- Keeps a welding torch's live mount off a robot's tool flange, at 34 V and 350 A, while holding it true.
- Datum: the flange's face and axis.
- Flange: 40 mm bore; four M4 threads on a 62 mm circle at 45°; a 4 mm dowel on that circle at 0°, standing 4 mm out.
- Mount: brass, 72 mm across, with a 24 mm spigot 6 mm long and its own 4 mm dowel at 180° on the same circle, standing 4 mm out.
- The M4 screws pass from mount to flange; bushes insulate them in the mount.
- A 19 mm hexagon of the torch cable's joint reaches into the middle.
- A 4 mm sensor lead passes 17 mm off the axis, at 180°.
- Load: 10 kg, 100 mm from the flange; 22 N m of twist at peak.
- Warm, with spatter and metal dust. 200 a year.

A metal dowel through the disc would join the two sides electrically, so each side has its own, in a blind hole 4.3 mm deep. The holes lie opposite each other, and in an 8 mm disc each leaves 3.7 mm of insulation behind its end.

Phenolic laminate suits the warmth and doesn't creep much under the screws. If one dowel took the whole twist, it would press with 22 N m / 31 mm = 710 N on 4 × 4 mm, or 44 N/mm²; friction under the four screws takes part of that.

Centring goes through the disc too. A 40 mm spigot, 3 mm high, enters the flange, and the 24 mm bore takes the mount's spigot and clears the hexagon's 22 mm corners. The outside is 72 mm, flush with the mount.

A round 4.5 mm hole for the sensor lead would leave only 0.7 mm of laminate to the spigot's side, and 0.2 mm at its chamfer, which would chip. So the hole is open outward there, as a slot 4.5 mm wide through the spigot's 3 mm; in the 8 mm disc below it stays round. The rest of the spigot does the centring.

It is turned from rod, then drilled and reamed, and the slot is milled. The dowels' holes are finished with a flat-ended cutter: a drill's point would go 1.2 mm deeper and leave 2.5 mm.

The part in CadQuery (millimetres):

```python
"""Torch insulator. The flange's axis is z; its face lies at z = -130, with the mount below."""

import cadquery as cq

FLANGE_OUT = 130
FIT, LEAD = 0.03, 0.5  # a pilot's clearance, taken off the shaft; the lead-in of seats and spigots
CLEAR = {3: 3.4, 4: 4.5, 5: 5.5, 6: 6.6, 8: 9, 10: 11, 16: 18, 20: 22}
TORCH_PCD = 62  # hollow tool flange: 40 bore, 4 x M4 and a 4 H7 pin hole on 62
TORCH_DOWELS, TORCH_DOWEL = [(31, 0), (-31, 0)], (4, 8)  # flange to insulator, and insulator to mount; neither goes through the insulator
SENSOR_HOLE = (-17, 0)  # through the spigot it is a slot, open outward, as the wall left there would chip

(d, long), low, top = TORCH_DOWEL, -138, -127

disc = (
    cq.Workplane("XY", origin=(0, 0, low))
    .circle(36)
    .extrude(-FLANGE_OUT - low)
    .faces("<Z")
    .edges()
    .chamfer(LEAD)
)
spigot = (
    cq.Workplane("XY", origin=(0, 0, -FLANGE_OUT))
    .circle(20 - FIT)
    .extrude(top + FLANGE_OUT)
    .faces(">Z")
    .edges()
    .chamfer(LEAD)
)

screws = (
    cq.Workplane("XY", origin=(0, 0, -140))
    .polarArray(TORCH_PCD / 2, 45, 360, 4)
    .circle(CLEAR[4] / 2)
    .extrude(20)
)
sensor = cq.Workplane("XY", origin=(0, 0, -140)).center(*SENSOR_HOLE).circle(CLEAR[4] / 2).extrude(20)
slot = cq.Workplane("XY", origin=(-21, 0, -FLANGE_OUT)).box(
    SENSOR_HOLE[0] + 21, CLEAR[4], 10, centered=(False, True, False)
)

flange_dowel = (
    cq.Workplane("XY", origin=(0, 0, -FLANGE_OUT))
    .center(*TORCH_DOWELS[0])
    .circle(d / 2)
    .extrude(-(long / 2 + 0.3))
)
mount_dowel = (
    cq.Workplane("XY", origin=(0, 0, low))
    .center(*TORCH_DOWELS[1])
    .circle(d / 2)
    .extrude(long / 2 + 0.3)
)

result = (
    disc.union(spigot)
    .cut(cq.Workplane("XY", origin=(0, 0, -140)).circle(12).extrude(20))
    .cut(screws)
    .cut(sensor)
    .cut(slot)
    .cut(flange_dowel)
    .cut(mount_dowel)
)
```
